- Spreads a full plastic tank's 15 kN (1.5 times on rough ground) over two supports, and anchors its hold-down straps.
- Datum: tank centre; x along the tank.
- Belly: 860 mm radius to 34° each side of the bottom, 381 mm below centre; straight to x ± 748.
- A sump, 250 mm along x by 200 mm, hangs 50 mm below the belly at the middle. Fittings with 44 mm nuts come through at x ± 390 and need a spanner.
- Supports: 120 mm wide at x ± 560, welded underneath.
- Straps at x ± 548: each end pulls 2 kN through two M10 bolts, 50 mm apart, 514 mm out and 242 mm below centre. The pull points outward, 49° above level.
- Fertiliser and rain. 400 a year.

Plastic under load for years wants a wide, even seat, so the sheet follows the belly's 860 mm radius over its full arc and 1,496 mm of length. Rolled to one radius, 3 mm sheet is enough between the supports, and it stays light.

Each long edge folds outward and down by 75°, into a 42 mm flange. That sets it square to the strap bolts and stiffens the edge. The bolts pull the flange open, so I use S355, with a 6 mm inside radius to avoid cracks. The flange is estimated to yield at 4 kN, twice the strap's pull; a test must confirm it.

The sump gets an opening of 300 by 247 mm, 25 mm clear at each end along x and 23 mm at each side. The two fittings get about 120 mm square, room for a spanner. Flange corners are rounded to 12 mm.

The blank is laser cut with its holes, rolled, then flanged.

CAD program (FreeCAD, mm):

```python
"""Skid."""

import FreeCAD as App
import Part
from FreeCAD import Vector
from math import asin, cos, degrees, radians, sin

THIN = 3
PLATE = 5
THICK = 6
S355_R = {2.5: 4, THIN: 6, PLATE: 9.5}  # inside radius of a cold bend in S355, by thickness
HOLE = {6: 6.6, 8: 9, 10: 11, 12: 13.5}
TANK_A = 607
TANK_B = 381
BARREL_END = 748
R_CROWN = 860
R_SIDE = (TANK_A**2 + TANK_B**2 - 2 * R_CROWN * TANK_B) / (2 * (TANK_A - R_CROWN))
KNUCKLE = degrees(asin((TANK_A - R_SIDE) / (R_CROWN - R_SIDE)))
SUMP = (250, 200, 50)
JET_X = 390
SKID_RUN = 12
SKID_BEND = 75
SKID_FLANGE = 42
SKID_HOLE_AT = 25
STRAP_X = 548
ANCHOR_PITCH = 50


def outward(angle):
    return Vector(0, sin(radians(angle)), cos(radians(angle)))


def on_crown(angle, out=0):
    return Vector(0, 0, R_CROWN - TANK_B) + outward(angle) * (R_CROWN + out)


SKID_CORNER = on_crown(180 - KNUCKLE, THIN / 2) + outward(90 - KNUCKLE) * SKID_RUN
FLANGE_ANGLE = 90 - KNUCKLE + SKID_BEND
SKID_HOLE = SKID_CORNER + outward(FLANGE_ANGLE) * SKID_HOLE_AT
SKID_END = SKID_CORNER + outward(FLANGE_ANGLE) * SKID_FLANGE


def sheet_face(out):
    """Knuckle, start, middle and end of the fold, and end of the flange, this far below the sheet's middle line."""
    fold = S355_R[THIN] + THIN / 2
    centre = SKID_CORNER + outward(180 - KNUCKLE + SKID_BEND / 2) * (fold / cos(radians(SKID_BEND / 2)))
    return [
        on_crown(180 - KNUCKLE, THIN / 2 + out),
        *(centre + outward(a - KNUCKLE) * (fold - out) for a in (0, SKID_BEND / 2, SKID_BEND)),
        SKID_END + outward(FLANGE_ANGLE + 90) * out,
    ]


def left(point):
    return Vector(point.x, -point.y, point.z)


def line(a, b):
    return Part.LineSegment(a, b).toShape()


def arc(a, b, c):
    return Part.Arc(a, b, c).toShape()


knuckle, fold_start, fold_middle, fold_end, end = sheet_face(THIN / 2)
top_knuckle, top_fold_start, top_fold_middle, top_fold_end, top_end = sheet_face(-THIN / 2)

profile = Part.Wire([
    line(left(end), left(fold_end)),
    arc(left(fold_end), left(fold_middle), left(fold_start)),
    line(left(fold_start), left(knuckle)),
    arc(left(knuckle), Vector(0, 0, -TANK_B - THIN), knuckle),
    line(knuckle, fold_start),
    arc(fold_start, fold_middle, fold_end),
    line(fold_end, end),
    line(end, top_end),
    line(top_end, top_fold_end),
    arc(top_fold_end, top_fold_middle, top_fold_start),
    line(top_fold_start, top_knuckle),
    arc(top_knuckle, Vector(0, 0, -TANK_B), left(top_knuckle)),
    line(left(top_knuckle), left(top_fold_start)),
    arc(left(top_fold_start), left(top_fold_middle), left(top_fold_end)),
    line(left(top_fold_end), left(top_end)),
    line(left(top_end), left(end)),
])
p = Part.Face(profile).extrude(Vector(2 * BARREL_END, 0, 0))
p.translate(Vector(-BARREL_END, 0, 0))

# corners of the flanges
corners = [e for e in p.Edges if e.Length < THIN + 0.1 and abs(e.CenterOfMass.y) > SKID_END.y - 1]
p = p.makeFillet(12, corners)

for x, length, width in ((0, SUMP[0] + 50, SUMP[1] + 64), (JET_X, 120, 130), (-JET_X, 120, 130)):  # for sump and agitators
    start = x - length / 2
    apex = Vector(start, 0, R_CROWN - TANK_B)
    triangle = Part.makePolygon([
        apex,
        Vector(start, -width / 2, -TANK_B - SUMP[2]),
        Vector(start, width / 2, -TANK_B - SUMP[2]),
        apex,
    ])
    window = Part.Face(triangle).extrude(Vector(length, 0, 0))
    p = p.cut(window)

# anchor holes in both flanges
normal = outward(FLANGE_ANGLE - 90)
for side in (1, -1):
    axis = Vector(0, side * normal.y, normal.z)
    centre = Vector(0, side * SKID_HOLE.y, SKID_HOLE.z)
    for x in (STRAP_X, -STRAP_X):
        for d in (ANCHOR_PITCH / 2, -ANCHOR_PITCH / 2):
            base = centre + Vector(x + d, 0, 0) - axis * THICK
            p = p.cut(Part.makeCylinder(HOLE[10] / 2, 2 * THICK, base, axis))

result = p
Part.show(result)
```
